- Holds two crossed plier levers together for life and lets the upper one turn by hand.
- Datum: rivet axis, with z = 0 on the face between the levers.
- Upper lever: z = 0 to 6 mm, ground bore 9.5 mm, chamfered 0.2 mm at its top. It must turn freely, yet tilt as little as possible, because it carries a shearing edge up to 40.5 mm from the axis.
- Lower lever: z = 0 to −6 mm, bore 7.5 mm, chamfered 0.2 mm at z = 0. It must be held fast.
- Loads: 3.0 kN across the axis at z = 0; cutting also pries about 2 kN against one side of the upper end (estimate).
- Hammer blows shake the joint; oil, water and grit reach it.
- 20,000 a year, fitted from the upper side.

One lever must run free while the other is clamped, so the rivet has a shoulder. It is 9.45 mm across and 6.04 mm long, which leaves 0.05 mm of play in the bore and 0.04 mm endways. The shoulder seats on the lower lever, so forming the tail cannot pinch the upper one.

The part is cold headed from 23MnB4 wire, with the shoulder and the head's underside ground, then blackened. It stays unhardened, because the 7.5 mm tail is spun into a second head, 11.5 mm across and 3 mm high. That head takes about 3.8 mm of tail length.

Shear in the tail is 3,000 / 44 = 68 MPa. The 12.4 mm head bears on a 44 mm² ring. If prying loads a quarter of it, the pressure is 2,000 / 11 = about 180 MPa. Roots of 0.2 mm radius ease the corners and clear the levers' chamfers.

The model, in FreeCAD:

```python
"""Rivet."""

import math

import FreeCAD as App
import Part
from FreeCAD import Vector

HALF = 6  # half the thickness of the tool
HEAD_D, HEAD_H, FLAT_D, CROWN_D, CROWN_H = 12.4, 4, 7.2, 5.4, 0.8
BORE_D, TAIL_D = 9.5, 7.5  # the upper lever runs on a shoulder
PLAY, END_PLAY = 0.05, 0.04  # between ground faces; the cutter's edges part by 0.1 at mid blade
ROOT_R = 0.2
SET_D, SET_H = 11.5, 3  # second head
SEAT, SHOULDER_R = HALF + END_PLAY, (BORE_D - PLAY) / 2
SET_R = ((SET_D / 2) ** 2 + SET_H**2) / (2 * SET_H)


def line(start, end):
    """Straight edge between two (x, z) points."""
    return Part.LineSegment(Vector(start[0], 0, start[1]), Vector(end[0], 0, end[1])).toShape()


def arc(start, end, radius):
    """Arc between two (x, z) points, bulging left of its chord, or right if radius < 0."""
    dx, dz = end[0] - start[0], end[1] - start[1]
    chord = math.hypot(dx, dz)
    sag = math.copysign(abs(radius) - math.sqrt(radius**2 - (chord / 2) ** 2), radius)
    middle = Vector(
        (start[0] + end[0]) / 2 - sag * dz / chord,
        0,
        (start[1] + end[1]) / 2 + sag * dx / chord,
    )
    return Part.Arc(Vector(start[0], 0, start[1]), middle, Vector(end[0], 0, end[1])).toShape()


def rivet_head():
    """Half section of the domed head and its crown, from the axis to the rim."""
    flat, top = SEAT + HEAD_H, SEAT + HEAD_H + CROWN_H
    return [
        line((0, top), (CROWN_D / 2 - CROWN_H, top)),
        arc((CROWN_D / 2 - CROWN_H, top), (CROWN_D / 2, flat), CROWN_H),
        line((CROWN_D / 2, flat), (FLAT_D / 2, flat)),
        arc((FLAT_D / 2, flat), (HEAD_D / 2, SEAT), HEAD_D / 2),
    ]


edges = rivet_head() + [
    line((HEAD_D / 2, SEAT), (SHOULDER_R + ROOT_R, SEAT)),
    arc((SHOULDER_R + ROOT_R, SEAT), (SHOULDER_R, SEAT - ROOT_R), -ROOT_R),
    line((SHOULDER_R, SEAT - ROOT_R), (SHOULDER_R, 0)),
    line((SHOULDER_R, 0), (TAIL_D / 2 + ROOT_R, 0)),
    arc((TAIL_D / 2 + ROOT_R, 0), (TAIL_D / 2, -ROOT_R), -ROOT_R),
    line((TAIL_D / 2, -ROOT_R), (TAIL_D / 2, -HALF)),
    line((TAIL_D / 2, -HALF), (SET_D / 2, -HALF)),
    arc((SET_D / 2, -HALF), (0, -HALF - SET_H), SET_R),
    line((0, -HALF - SET_H), (0, SEAT + HEAD_H + CROWN_H)),
]
result = Part.Face(Part.Wire(edges)).revolve(Vector(0, 0, 0), Vector(0, 0, 1), 360)
Part.show(result)
```
